We need the fixed axle for a stand-on scooter's wheel motor. The wheel turns round it, and only its inboard end is held. Distances run along the axis from the tyre's middle, outboard positive.

- 6202 bearing at 13 to 24, 6203 at -38 to -26. Both inner rings must slide on.
- Stator hub, 20 mm bore, at -5 to 9, pressed on, with a 6 × 6 × 14 key on the underside.
- Seal for a 16 mm shaft at -45.5 to -38.5.
- A 4 mm and a 2.5 mm cable come from above the axle near -18 and leave at its inboard end.
- From -56 inward it lies under a 16 mm round seat. From -60.8 inward a flat plate presses from below, 6 mm under the axis. A 4 mm dowel enters from above at -97. The seat ends at -111.

Loads are 1.25 kN upward at 0 and 22.5 N m about the axis. It sees rain and road salt. 60,000 a year.

The load acts 60.8 mm outside the clamp plate, so bending there decides the steel: 1.25 kN × 60.8 mm = 76 N m. The 16 mm section, less its bore and flat, has 305 mm³, which gives 249 MPa. Hardened and tempered 42CrMo4 takes that with a wide margin.

It is turned from 22 mm bar, milled, hardened, ground and zinc plated. A 21.5 mm collar from -26 to -5 is the shoulder for both the 6203 and the stator. The stator's seat is 20.04 mm for a press fit. The journals are 14.98 and 16.98 mm: the load stands still on the inner rings, so they don't creep and may slide on.

An 8.5 mm bore runs from the inboard end to -22 and takes both cables side by side. They enter through an 18 × 8.4 mm slot in the top of the collar, where the axle is thickest. The flat, 6 mm from the axis, starts at -56 and takes the motor's reaction. A 4.2 mm hole receives the dowel.

The part in CadQuery (millimetres):

```python
"""Axle. The origin lies on the axis in the tyre's middle; z points outboard and y down."""

import cadquery as cq

HALF_TRACK = 238
STATOR_HUB = (-5, 9)
B6202 = (15, 35, 11)
B6203 = (17, 40, 12)
OUTER_BEARING_Z = 13
INNER_BEARING_Z = -38
AXLE_D, AXLE_BAR, AXLE_END, AXLE_BORE, AXLE_FLAT, FLAT_END, STATOR_SEAT = 16, 22, -104, 8.5, 6, -56, 20
LEAD_SLOT, SLOT_WIDE, SLOT_FLOOR, BORE_END = (-24.5, -6.5), 8.4, 2, -22
COLLAR_R = AXLE_BAR / 2 - 0.25
KEY = (6, 6, 14)
KEY_Z = 2.5
KEY_FLOOR = STATOR_SEAT / 2 - 3.5
SLIP = 0.01  # on the radius of the axle's bearing seats, f6: the inner rings stand still under the load, and slide on
DOWEL = (4, 8)
DOWEL_Y = 141


def axle_profile():
    """From the outboard end to the clamped end."""
    top, a, b, c, d = OUTER_BEARING_Z + B6202[2] + 0.3, B6202[0] / 2 - SLIP, STATOR_SEAT / 2 + 0.02, B6203[0] / 2 - SLIP, AXLE_D / 2
    shoulder, collar = INNER_BEARING_Z + B6203[2], COLLAR_R
    return [(a - 0.6, top), (a, top - 0.6), (a, OUTER_BEARING_Z), (b - 0.6, OUTER_BEARING_Z), (b, OUTER_BEARING_Z - 0.6), (b, STATOR_HUB[0]), (collar, STATOR_HUB[0]),
            (collar, shoulder), (c, shoulder), (c, INNER_BEARING_Z), (d, INNER_BEARING_Z - 1), (d, AXLE_END + 1), (d - 0.6, AXLE_END)]


def lead_slot():
    """The slot through which the leads come up."""
    return (
        cq.Workplane("XZ", origin=(0, SLOT_FLOOR, sum(LEAD_SLOT) / 2))
        .slot2D(LEAD_SLOT[1] - LEAD_SLOT[0], SLOT_WIDE, 90)
        .extrude(SLOT_FLOOR + AXLE_BAR)
    )


profile = axle_profile()
axle = (
    cq.Workplane("XZ")
    .polyline([(0, profile[0][1]), *profile, (AXLE_BORE / 2, AXLE_END), (AXLE_BORE / 2, BORE_END), (0, BORE_END + 0.3 * AXLE_BORE)])
    .close()
    .revolve(360, (0, 0, 0), (0, 1, 0))
)

flat = cq.Workplane("XY", origin=(-AXLE_D, AXLE_FLAT, AXLE_END - 1)).box(
    2 * AXLE_D, AXLE_D - AXLE_FLAT, FLAT_END - AXLE_END + 1, centered=False
)
dowel_hole = cq.Workplane("XZ", origin=(0, 0, DOWEL_Y - HALF_TRACK)).circle(DOWEL[0] / 2 + 0.1).extrude(AXLE_D)
keyway = cq.Workplane("XZ", origin=(0, KEY_FLOOR, KEY_Z)).slot2D(KEY[2], KEY[0], 90).extrude(-AXLE_BAR)

result = axle.cut(flat).cut(lead_slot()).cut(dowel_hole).cut(keyway)
```
